A clock shaft drives the type shaft of a printing head at one turn an hour. Design the coupling half; one pattern for both shafts is wanted.

1. Both shafts are 5 mm, plain and in line. Their ends are 3 mm apart. The yoke that carries the type shaft begins 10.2 mm behind that shaft's end.
2. At every print the type shaft tips 1.25 degrees about a cross axis 15 mm behind its end, so that end rises 0.33 mm.
3. Just before printing, a finder turns the type shaft forward to its next whole minute, by up to 6 degrees. The clock must not feel it.
4. The fitter sets type and clock hands alike at any angle.
5. The torque is only that of a light clock train. The air is dry and dusty.

600 halves a year.

A loose pin drive meets the tilt and the free turning together, if the pin can yield backward. Each half is a flange of 42 mm with two holes on a radius of 16: one of 2.97 for pressing in a 3 mm pin, and opposite it one of 5.6. Turned half round, the second half offers its large hole to the first one's pin, so one pattern serves both shafts.

The clock's pin drives on one side of the large hole, so the type can run ahead of it by 5.6 − 3 = 2.6 mm. The tilt takes 0.33 at worst, and the 2.27 left at 16 mm is 8.1 degrees, more than the 6 needed.

On its driving side the pin has no play, and there a rigid pin would miss need 3. While the pin is on the side where it goes down, the rising hole lifts it by up to 0.33 mm, which is 1.2 degrees at 16 mm. If the finder has less than that to turn, it holds the type shaft, and a rigid pin pushes the clock back by up to 12 seconds. A larger hole doesn't help. So the pin sits on a springy tongue, which a slit and a flat free from the flange. The tongue is 0.8 mm thick and 30 mm long from its root to the pin. It yields backward with 1.4 N per millimetre, and the slit gives it 1 mm of room. On the type shaft it stands idle.

A type drag of 6 N mm bends the tongue by 0.27 mm, and the tilt adds 0.33. At these 0.6 mm it presses on the clock with 13 N mm, and the brass bears 78 MPa. The clock has two mainsprings of 16 × 0.5 mm. At 1200 MPa, usual for such springs, each gives 800 N mm; geared 44 to 1, the two hold this shaft forward with 36 N mm. So the clock isn't turned back. The price is that the type runs up to 10 seconds behind the hands, which doesn't add up from print to print.

This asks two things of the neighbours. The designer of the head must keep the type's drag within 6 N mm, and the designer of the clock must let the clutch of the hands hold at least 20 N mm.

The flange is 3 mm thick. A 12 mm boss behind it takes an M3 set screw, so each half can be set at any angle. The bore is 5.05 mm. The piece is turned from drawn free-cutting brass, the holes are made in a jig, and the slit and the flat are milled.

The model, in CadQuery:

```python
"""Coupling."""

import cadquery as cq

RUN = 0.05
TIGHT = 0.03
ARBOR_D = 5
DOG_R = 16
DOG_HOLE = 5.6
TONGUE_X = 8  # inner face of the springy tongue
TONGUE_T = 0.8
SLIT = 1

# A thread from +X into the bore.
thread = cq.Workplane("YZ", origin=(0, 0, 6.5)).circle(3 / 2).extrude(6)

# Slit and flat leave the pin's seat on a tongue that yields toward -X, backward for the clock.
slit = (
    cq.Workplane("XY")
    .polyline([
        (TONGUE_X - SLIT, -14),
        (TONGUE_X, -14),
        (TONGUE_X, 12.5),
        (-4, 12.5),
        (-4, 22),
        (-4 - SLIT, 22),
        (-4 - SLIT, 12.5 - SLIT),
        (TONGUE_X - SLIT, 12.5 - SLIT),
    ])
    .close()
    .extrude(3)
    .edges("|Z")
    .fillet(0.4)
)
flat = cq.Workplane("XY", origin=(TONGUE_X + TONGUE_T, 0, 0)).box(20, 50, 3, centered=(False, True, False))

result = (
    cq.Workplane("XY")
    .circle(42 / 2)
    .extrude(3)
    .faces(">Z")
    .workplane()
    .circle(12 / 2)
    .extrude(10 - 3)
    .faces("<Z or >Z")
    .edges()
    .chamfer(0.3)
    .faces(">Z")
    .workplane()
    .hole(ARBOR_D + RUN)
    .cut(thread)
    .copyWorkplane(cq.Workplane("XY", origin=(0, 0, 3)))
    .pushPoints([(0, DOG_R)])
    .hole(3 - TIGHT, 3)
    .pushPoints([(0, -DOG_R)])
    .hole(DOG_HOLE, 3)  # its play lets the finder square the minute
    .cut(slit)
    .cut(flat)
)
```
